Between the roll gear of a welding robot and its forearm sits a short hollow coupling. Count from the front face of the roll bearing's inner ring, on the roll axis. A shim 50 by 57 mm lies on that ring, nominally 0.3 mm thick, and must be clamped by this part. The gear's 50 mm journal ends at 3 mm. A 60x72x7 oil seal runs from 0.5 to 7.5 mm, flush with the housing's front. Round it stand the housing's six M6 screw heads, 10 mm across on a 90 mm circle, from 6 to 12 mm. The forearm's end face, 71 mm across, lies at 11 mm and has a 54 mm recess 3.5 mm deep. Eight M5 bolts on a 40 mm circle and a 4 mm dowel on the same circle pass from gear to forearm, and wires need a 28 mm opening. The joint carries 70 N m of torque and up to 433 N m of tilt in running, amid spatter. 1,500 a year.

Everything here is round and concentric, so it is a turned part. C45 takes the bolts' pressure, and the pilots and the seal's track are ground. Soft C45 would let the seal's lip wear a groove, so the track is induction-hardened to at least 45 HRC before it is ground.

A recess 50 mm wide and 2.7 mm deep fits over the gear's journal and bottoms on its end. The rim then presses the shim, so the choice of shim decides how tightly the inner ring is nipped. The outside is 60 mm for the seal. At the front, a spigot 3 mm long centres the forearm in its 54 mm recess with 0.5 mm left at the bottom, so the forearm seats on the flange.

That flange is 78 mm across and runs 0.5 mm in front of the housing. It covers the 72 mm seal against spatter, and turns 1 mm inside the housing's screw heads. Tilt adds 4 × 433/(8 × 0.04) = 5.4 kN to the worst bolt, below the 10 kN or so that it is tightened to.

The model, in CadQuery:

```python
"""J4 spindle, on the roll axis.

z = 0 is the rim that presses the shim, 0.3 in front of the bearing's inner ring; z runs toward the forearm.
"""

import cadquery as cq

CLEARANCE = {3: 3.4, 4: 4.5, 5: 5.5, 6: 6.6, 8: 9, 16: 17.5}
LEAD_IN = 0.5  # chamfer at every seat, spigot and shaft end
PLAY = 0.04  # comes off a spigot
LONG_DOWEL = (4, 24)

CROSSED_ROLLER = (50, 80, 13)
SHIM = 0.3
J4_SEAL = (60, 72, 7)
CABLE_BORE = 28
SPINDLE_PILOT = 54
FOREARM_CIRCLE = 40
SPINDLE_WEB, SPINDLE_LENGTH = 11, 14 - SHIM

seal_r = J4_SEAL[0] / 2
flange_r = 78 / 2
pilot_r = (SPINDLE_PILOT - PLAY) / 2
recess_r = CROSSED_ROLLER[0] / 2
cable_r = CABLE_BORE / 2
flange_bottom, flange_top = 8 - SHIM, 11 - SHIM
web_bottom = SPINDLE_LENGTH - SPINDLE_WEB

# (radius, z) up the outside, then down the inside
profile = [
    (seal_r - LEAD_IN, 0),
    (seal_r, LEAD_IN),
    (seal_r, flange_bottom),
    (flange_r - LEAD_IN, flange_bottom),
    (flange_r, flange_bottom + LEAD_IN),
    (flange_r, flange_top - LEAD_IN),
    (flange_r - LEAD_IN, flange_top),
    (pilot_r, flange_top),
    (pilot_r, SPINDLE_LENGTH - LEAD_IN),
    (pilot_r - LEAD_IN, SPINDLE_LENGTH),
    (cable_r + LEAD_IN, SPINDLE_LENGTH),
    (cable_r, SPINDLE_LENGTH - LEAD_IN),
    (cable_r, web_bottom + LEAD_IN),
    (cable_r + LEAD_IN, web_bottom),
    (recess_r, web_bottom),
    (recess_r, LEAD_IN),
    (recess_r + LEAD_IN, 0),
]

result = (
    cq.Workplane("XZ")
    .polyline(profile)
    .close()
    .revolve(360, (0, 0), (0, 1))
    # forearm bolts
    .faces(">Z")
    .workplane(origin=(0, 0, SPINDLE_LENGTH))
    .polarArray(FOREARM_CIRCLE / 2, 22.5, 360, 8)
    .hole(CLEARANCE[5])
    # dowel
    .faces(">Z")
    .workplane(origin=(0, 0, SPINDLE_LENGTH))
    .pushPoints([(FOREARM_CIRCLE / 2, 0)])
    .cskHole(LONG_DOWEL[0], LONG_DOWEL[0] + 2 * LEAD_IN, 90)
)
```
